Microphone level and reverb are the two settings that a streamer reaches for most on this desktop sound card. Each gets one of these knobs, so we need 400,000 a year.

Heights are from the cover's top face, on the shaft's axis. The shaft is a 6 mm D, 4.5 mm over the flat. The flat runs from 1.6 mm up to the shaft's end at 8.6 mm; below it the shaft is fully round. A 7 mm bush around the shaft ends at 0.6 mm.

The shaft turns 300°, and users twist it against its stop with 0.1 N·m. At mid-turn its flat faces the user, and the middle dot lies straight behind the shaft. The setting is read against 1 mm dots on a ring of 14.7 mm radius, which must stay visible. The next control's surface is 23.2 mm from the axis, and fingers need at least 6 mm between the two.

ABS, injection-moulded and cored from below, suits a dry indoor grip at this number.

At 25 mm across, the knob leaves the dots in view and 10.7 mm to the next control. It is 13 mm high and runs 1 mm above the cover. The outer wall is 1.7 mm, and three thin ribs stiffen the top.

The hub's D-shaped bore takes the torque on the flat. At 0.1 N·m, with the force about 1.7 mm off the axis, that is 59 N on half the flat, 2.6 x 7 mm: about 3 MPa on average. The hub's end lands on the step where the flat stops, and this sets the height.

A moulded bore needs draft, so it cannot grip along its length. Three crush ribs do it instead, with 0.1 mm of overlap on the shaft's last 3 mm.

A groove 0.9 mm wide, cut in from the rim, points at the dots. Fine rings in the mould give the top a turned look.

The part in FreeCAD (millimetres):

```python
"""Large knob, its pointer toward +Y. Z = 0 is its lower rim, 1 mm above the cover's top face.

The constants that end in _Z are heights over the desk.
"""

from math import radians, sqrt, tan

import FreeCAD as App
import Part
from FreeCAD import Vector

DRAFT, SEAT_DRAFT, ROOT_R = 1.5, 0.6, 0.4  # of the mouldings
HEIGHT = 25
BASE_T = 1
STANDOFF_H = 8
FOOT_H = 3
BOARD_T = 1.6
FLOOR_Z = FOOT_H + BASE_T
TOP_Z = FLOOR_Z + HEIGHT
BOARD_Z = FOOT_H + STANDOFF_H + BOARD_T
LARGE_D = 25
LARGE_H = 13
LARGE_WALL = 1.7
KNOB_Z, KNOB_EDGE = TOP_Z + 1, 0.3
SPUN_STEP, SPUN_DEEP = 0.7, 0.04
POINTER_W, POINTER_L, POINTER_DEEP = 0.9, 4, 0.4
LARGE_HUB_WALL = 1.5
RIB_T = 1
RIB_H = 2.5
BORE_PLAY, GRIP, CRUSH_W, CRUSH_L = 0.1, 0.1, 0.5, 3  # a side: only sharp ribs grip the shaft
SHAFT_D, SHAFT_FLAT, SHAFT_TOP, FLAT_L = 6, 4.5, 25, 7  # 6 mm D shaft

ORIGIN, UP = Vector(0, 0, 0), Vector(0, 0, 1)


def d_section(more, z):
    """The 6 mm D shaft's section, grown all round; the flat lies opposite the pointer."""
    r = SHAFT_D / 2 + more
    flat = SHAFT_D / 2 - SHAFT_FLAT - more
    x = sqrt(r**2 - flat**2)
    start, end = Vector(x, flat, z), Vector(-x, flat, z)
    arc = Part.Arc(start, Vector(0, r, z), end).toShape()
    return Part.Wire([arc, Part.LineSegment(end, start).toShape()])


def spin(points):
    """Revolve a closed profile of (radius, height) points about the Z axis."""
    corners = [Vector(0, r, z) for r, z in points]
    face = Part.Face(Part.makePolygon(corners + corners[:1]))
    return face.revolve(ORIGIN, UP, 360)


d = LARGE_D
high = LARGE_H
wall = LARGE_WALL
hub_wall = LARGE_HUB_WALL
ribs = 3

shoulder = BOARD_Z + SHAFT_TOP - FLAT_L - KNOB_Z  # the hub seats where the shaft's flat ends
inside, lean = high - wall - POINTER_DEEP / 2, tan(radians(DRAFT))
hub = inside - shoulder
seat_lean = hub * tan(radians(SEAT_DRAFT))

part = spin(
    [
        (d / 2 - wall, 0),
        (d / 2, 0),
        (d / 2 - (high - KNOB_EDGE) * lean, high - KNOB_EDGE),
        (d / 2 - high * lean - KNOB_EDGE, high),
        (0, high),
        (0, inside),
        (d / 2 - wall - inside * lean, inside),
    ]
)

boss = Part.makeLoft(
    [d_section(hub_wall, inside), d_section(hub_wall - seat_lean, shoulder)], True
)
part = part.fuse(boss).removeSplitter()
roots = [e for e in part.Edges if abs(e.CenterOfMass.z - inside) < ROOT_R]
part = part.makeFillet(ROOT_R, roots)

rib_l = d / 2 - 1.5 * wall
rib = Part.makeBox(rib_l, RIB_T, RIB_H, Vector(d / 4 - rib_l / 2, -RIB_T / 2, inside - RIB_H))
part = part.fuse([rib.rotated(ORIGIN, UP, 90 + i * 360 / ribs) for i in range(ribs)])

# the draft opens it to the full play
bore = Part.makeLoft(
    [d_section(BORE_PLAY / 2, inside), d_section(BORE_PLAY / 2 + seat_lean, shoulder)], True
)
part = part.cut(bore)

# crush ribs: one on the flat, two opposite
crush_ribs = []
for angle, radius in ((270, SHAFT_FLAT - SHAFT_D / 2), (30, SHAFT_D / 2), (150, SHAFT_D / 2)):
    x = radius - GRIP + CRUSH_W
    corners = [
        Vector(x + CRUSH_W, 0, inside),
        Vector(x, CRUSH_W, inside),
        Vector(x - CRUSH_W, 0, inside),
        Vector(x, -CRUSH_W, inside),
    ]
    square = Part.Face(Part.makePolygon(corners + corners[:1]))
    crush_rib = square.extrude(Vector(0, 0, FLAT_L - CRUSH_L - hub))
    crush_ribs.append(crush_rib.rotated(ORIGIN, UP, angle))
part = part.fuse(crush_ribs)

# spun top
grooves = []
for k in range(1, int((d / 2 - 2 * KNOB_EDGE) / SPUN_STEP)):
    x = k * SPUN_STEP
    grooves.append(
        spin([(x - SPUN_STEP / 4, high), (x, high - SPUN_DEEP), (x + SPUN_STEP / 4, high)])
    )
part = part.cut(grooves)

pointer = Part.makeBox(
    POINTER_W,
    2 * POINTER_L,
    2 * POINTER_DEEP,
    Vector(-POINTER_W / 2, d / 2 - POINTER_L, high - POINTER_DEEP),
)
part = part.cut(pointer)

result = part.removeSplitter()
Part.show(result)
```
